We need the fixed half of a microscope's five-port turret, 120 a year. Datum: turret axis, origin where the port axes meet, z up.

- Above: a flat seat at z −57 with M4 threads at x ±19, y 6 and 27, screwed from below.
- Below: a hand-turned nosepiece, face z −68.6, rim 96 mm across. Its hollow is 78 wide, a ball face of radius 83 about the origin, with a flat floor at z −82.
- Between them: 3 mm balls on hardened wires, 1.2 thick, radii 41.6 and 44.4, tops at z −66.
- An M4 shoulder stud from below seats at z −81.5 and pulls with 50 N.
- Light, 16 mm wide, passes the origin, leaning 22° toward +y going down.
- A sensor board, 28 x 15, centred at y −15, faces magnets in the nosepiece; underside z −77, M2 at x ±10, y −11.
- A click-stop bracket, front face y 48.1, takes M2 at x ±4, z −59.5. Its roller runs on the nosepiece's rim.

Keep dust out of the balls.

The nosepiece is hollow and its stud seats deep inside, so the dish needs a dome that reaches down into it. I turn the dome to a radius of 82.5 mm, 0.5 clear of the hollow, and flatten it at z −81.5 for the stud. The thread there is 9 mm deep.

The balls run on hardened wires, so the body can be aluminium; it is 7075-T6, anodised black against stray light. Wire groove and stud thread are cut in one set-up, to keep them concentric. The groove is 1.4 mm deep in the dish's face.

A lip 1.6 mm thick hangs 0.9 mm over the nosepiece's rim with 0.4 mm of radial play, and keeps dust from the balls, except at the back. The back is cut flat for the click-stop bracket, and the lip is open there for its roller. Under a plain face, that would leave a slot 22 mm wide and 1.2 mm high through which dust reaches the balls. So outside a radius of 46.5 mm, which clears the balls' cage, the face steps down from z −67.4 to −68.2, 0.4 mm above the nosepiece, and the lip's opening is cut only below that. The sensor board drops into a pocket from above, which leaves about 3 mm of aluminium between it and the magnets. The four M4 heads are sunk into the dome, with 8 mm left under them.

CAD program (CadQuery, mm):

```python
"""Turret dish."""

import math
import cadquery as cq

FAR = 700  # beyond every piece
PITCH = {2: 0.4, 2.5: 0.45, 3: 0.5, 4: 0.7, 5: 0.8, 6: 1, 8: 1.25}
CLEARANCE = {2: 2.4, 2.5: 2.9, 3: 3.4, 4: 4.5, 5: 5.5, 6: 6.6, 8: 9}
COUNTERBORE = {2: 4.5, 2.5: 5, 3: 6, 4: 8, 5: 10, 6: 11, 8: 15}
CHIN_SLOPE = 22
PUPIL_D = 16
TURRET_TILT = CHIN_SLOPE
PORT_R = 90
NOSE_D = 96
NOSE_HOLLOW_R = 83
NOSE_HOLLOW_D = 78
DISH_D, DISH_TOP, DISH_LIP, DISH_HUB, DISH_SCREWS = 100, -57, -69.5, -81.5, (19, (6, 27))
RACE_R = 43
RACE_Z = -68
RACE_GAP = 1.2
RACE_W = 4
DISH_LAND = (46.5, 0.4)  # outside this radius a land lies so far above the nosepiece, and keeps dust from the balls
ROLLER = (3, 7, 3)
DETENT_DIP = 0.9
KNUCKLE_BORE = 2.95
DETENT_BRACKET_T = 4
DETENT_SCREWS = (4, -59.5)
CODE_BOARD = (28, 15)
CODE_BOARD_AT = (-15, -77)
CODE_SCREWS = (10, 4)


def both(*values):
    """Each value to either side of zero."""
    return [side * v for v in values for side in (-1, 1)]


def tap(workplane, points, m, depth):
    """Blind threads, with the core drilled three pitches further."""
    core = (m - PITCH[m]) / 2
    end = depth + 3 * PITCH[m]
    tool = (
        cq.Workplane("XZ")
        .polyline([
            (0, 0),
            (m / 2, 0),
            (m / 2, depth),
            (core, depth),
            (core, end),
            (0, end + core / math.tan(math.radians(59))),
        ])
        .close()
        .revolve(360, (0, 0, 0), (0, 1, 0))
        .val()
    )
    return workplane.pushPoints(points).eachpoint(lambda loc: tool.moved(loc), True)


DISH_SPOTS = [(x, y) for x in both(DISH_SCREWS[0]) for y in DISH_SCREWS[1]]
LEAF_Y = NOSE_D / 2 - DETENT_DIP + ROLLER[1] / 2 + KNUCKLE_BORE / 2
DETENT_Y = LEAF_Y - DETENT_BRACKET_T
DETENT_SPOTS = [(x, DETENT_SCREWS[1]) for x in both(DETENT_SCREWS[0])]
CODE_SPOTS = [(x, CODE_SCREWS[1]) for x in both(CODE_SCREWS[0])]

face, lip = RACE_Z + RACE_GAP / 2, NOSE_D + 0.8
land_r, land = DISH_LAND[0], RACE_Z - RACE_GAP / 2 + DISH_LAND[1]

# The dome is a ball's face about the turret's origin, cut flat at the hub
ball_r = NOSE_HOLLOW_R - 0.5
dome_r = (NOSE_HOLLOW_D - 1) / 2
hub_r = math.sqrt(ball_r**2 - DISH_HUB**2)
mid_r = (dome_r + hub_r) / 2

dish = (
    cq.Workplane("XZ")
    .moveTo(0, DISH_TOP)
    .lineTo(DISH_D / 2, DISH_TOP)
    .lineTo(DISH_D / 2, DISH_LIP)
    .lineTo(lip / 2, DISH_LIP)
    .lineTo(lip / 2, land)
    .lineTo(land_r, land)
    .lineTo(land_r, face)
    .lineTo(dome_r, face)
    .lineTo(dome_r, -math.sqrt(ball_r**2 - dome_r**2))
    .threePointArc((mid_r, -math.sqrt(ball_r**2 - mid_r**2)), (hub_r, DISH_HUB))
    .lineTo(0, DISH_HUB)
    .close()
    .revolve(360, (0, 0, 0), (0, 1, 0))
)

race_groove = (
    cq.Workplane("XY", origin=(0, 0, RACE_Z - RACE_W / 2))
    .circle(RACE_R + RACE_W / 2)
    .circle(RACE_R - RACE_W / 2)
    .extrude(RACE_W)
)
dish = dish.cut(race_groove)

hub = cq.Workplane("XY", origin=(0, 0, DISH_HUB))
dish = dish.cut(tap(hub, [(0, 0)], 4, 9))

beam = (
    cq.Workplane("XY")
    .circle(PUPIL_D / 2)
    .extrude(-PORT_R)
    .rotate((0, 0, 0), (1, 0, 0), TURRET_TILT)
)
dish = dish.cut(beam)

# Clearance holes, counterbored for cap screws
dish = dish.cut(hub.pushPoints(DISH_SPOTS).circle(CLEARANCE[4] / 2).extrude(FAR))
dish = dish.cut(hub.pushPoints(DISH_SPOTS).circle(COUNTERBORE[4] / 2).extrude(DISH_TOP - DISH_HUB - 8))

code_board = cq.Workplane("XY", origin=(0, *CODE_BOARD_AT))
dish = dish.cut(
    code_board.rect(CODE_BOARD[0] + 1, CODE_BOARD[1] + 1)
    .extrude(-CODE_BOARD_AT[1])
    .edges("|Z")
    .fillet(3)
)
dish = dish.cut(code_board.pushPoints(CODE_SPOTS).circle(1).extrude(-FAR))

# Flat and notch for the detent; the notch opens the lip, and leaves the land whole
dish = dish.cut(
    cq.Workplane("XY", origin=(0, DETENT_Y, -FAR))
    .box(2 * FAR, FAR, FAR, centered=(True, False, False))
)
dish = dish.cut(
    cq.Workplane("XY", origin=(0, RACE_R, land - FAR))
    .box(22, FAR, FAR, centered=(True, False, False))
)
dish = dish.cut(tap(cq.Workplane("XZ", origin=(0, DETENT_Y, 0)), DETENT_SPOTS, 2, 5.5))

result = dish
```
